A cart's drive wheel, with its bearings on a loose carrier plate, is bolted under a welded pedestal. This piece is the pedestal's lower face. Measure x along the cart and y across it from the wheel's middle, z from the floor.
- The carrier, 410 x 280 mm, lies against its underside at z = 249 and has holes for M16 bolts at x = ±185, y = ±90.
- The wheel, 300 mm across with its axle at z = 150, reaches up through this piece. With its fittings it spans y = -58 to +61.
- On top stand two cross plates at x = ±130 to ±150, 280 mm long, and two side plates at y = ±110 to ±130, all welded on.
- Wheel load 21 kN upward. The frame cannot be machined after welding.
- 120 a year.

The foot repeats the carrier's outline, 410 x 280 mm, so the wheel load passes by contact; the bolts carry none of it. It is 20 mm S235, plasma-cut and drilled.

The window is set by the wheel. At the underside the tyre is 2 x √(150² - 99²) = 225 mm long, so 250 mm leaves 12 mm at each end. Going longer would cut into the cross plates' footing, which begins 5 mm further out. Across, 128 mm leaves 3 mm beside the widest fitting.

The bolts stand outside the cross plates, 35 mm from their faces, where a socket can turn the nuts. Their 17.5 mm holes let the wheel be squared to the cart before tightening, since the welded foot is never machined. Its welds also pull it out of flat, so any gap to the carrier at the bolts is filled with slotted shims first; otherwise tightening would bend the carrier and tilt the bearings.

The model, in FreeCAD:

```python
"""Pedestal foot. Its underside lies on z = 0, which is 249 mm above the floor; x and y start at the wheel's middle."""

import FreeCAD as App
import Part
from FreeCAD import Vector

housing_at = 90
sole_l = 410
sole_w = 280
sole_window = (280, 128)
sole_bolt_pitch = (370, 2 * housing_at)
pedestal_t = 20
pedestal_window = (250, sole_window[1])
clear = {3: 3.2, 4: 4.5, 5: 5.5, 6: 6.6, 8: 9, 10: 11, 12: 13.5, 16: 17.5}


def grid(x_pitch, y_pitch):
    return [(x * x_pitch / 2, y * y_pitch / 2) for x in (-1, 1) for y in (-1, 1)]


def rounded_plate(length, width, height, radius):
    plate = Part.makeBox(length, width, height, Vector(-length / 2, -width / 2, 0))
    corners = [e for e in plate.Edges if e.BoundBox.ZLength > height / 2]
    return plate.makeFillet(radius, corners)


sole_bolts = grid(*sole_bolt_pitch)

foot = rounded_plate(sole_l, sole_w, pedestal_t, 10)
foot = foot.cut(rounded_plate(*pedestal_window, pedestal_t, 20))
for x, y in sole_bolts:
    foot = foot.cut(Part.makeCylinder(clear[16] / 2, pedestal_t + 2, Vector(x, y, -1)))

result = foot
Part.show(result)
```
